An angle sensor chip reads a small magnet on the end of a motor shaft. The magnet needs a mount.
- Magnet: 6 mm across, 2.5 mm thick, magnetised across its diameter.
- Shaft: steel, 5 mm across at its end, 3000 rpm, with a central hole 2.5 mm across and 3.5 mm deep.
- Magnet's outer face: 3.9 mm beyond the shaft's end, and centred on it.
- The chip takes 35 to 70 mT, and its board lies 2 mm beyond the magnet's outer face. Steel close behind the magnet would draw field away from it.
- Around the shaft's end is a fixed bore of 10.5 mm.
- A bearing of 5 mm bore must go over the shaft's end before the mount does.
- 120 a year, in a closed, dry housing.

Steel must stay away from the magnet, so the holder is brass, which is non-magnetic and turns quickly from bar. Its floor keeps the magnet 1.4 mm off the shaft.

The head is 8 mm across and turns in the 10.5 mm bore with 1.25 mm all round. It couldn't pass the bearing, so the holder is a separate piece that goes in last. A stem 2.47 mm across and 3 mm long is bonded into the shaft's hole; 0.03 mm of play leaves room for the adhesive and still centres it.

The magnet lies in a cup 6.1 mm across and 2 mm deep, with walls just under 1 mm, and is bonded too. It stands 0.5 mm proud, so the magnet is nearest the chip, not the rim. The sum is 1.4 + 2.5 = 3.9 mm from the shaft's end to its face, where the chip is expected to see 58 mT.

The part in CadQuery (millimetres):

```python
"""Magnet holder. The shaft's end is at z = 20.4 and the stem points to +z, so the magnet faces -z."""

import cadquery as cq

SHAFT_FROM = 20.4
BOND, ENCODER_MAGNET, MAGNET_FACE = 0.03, (6, 2.5), 16.5  # play of a bonded seat; the magnet gives 58 mT at the chip, which takes 35 to 70
HOLDER_D, HOLDER_CUP, HOLDER_STEM = 8, 2, (2.5, 3)  # a brass holder centres the magnet and keeps it off the steel shaft

MAGNET_BACK, MAGNET_SEAT, STEM_D = MAGNET_FACE + ENCODER_MAGNET[1], ENCODER_MAGNET[0] + 0.1, HOLDER_STEM[0] - BOND
HOLDER_FROM = MAGNET_BACK - HOLDER_CUP

result = (
    cq.Workplane("XY", origin=(0, 0, HOLDER_FROM))
    .circle(HOLDER_D / 2)
    .extrude(SHAFT_FROM - HOLDER_FROM)
    .edges("%CIRCLE")
    .chamfer(0.2)
    # stem
    .faces(">Z")
    .workplane()
    .circle(STEM_D / 2)
    .extrude(HOLDER_STEM[1])
    .faces(">Z")
    .edges()
    .chamfer(0.3)
    # magnet seat
    .faces("<Z")
    .workplane()
    .hole(MAGNET_SEAT, HOLDER_CUP)
)
```
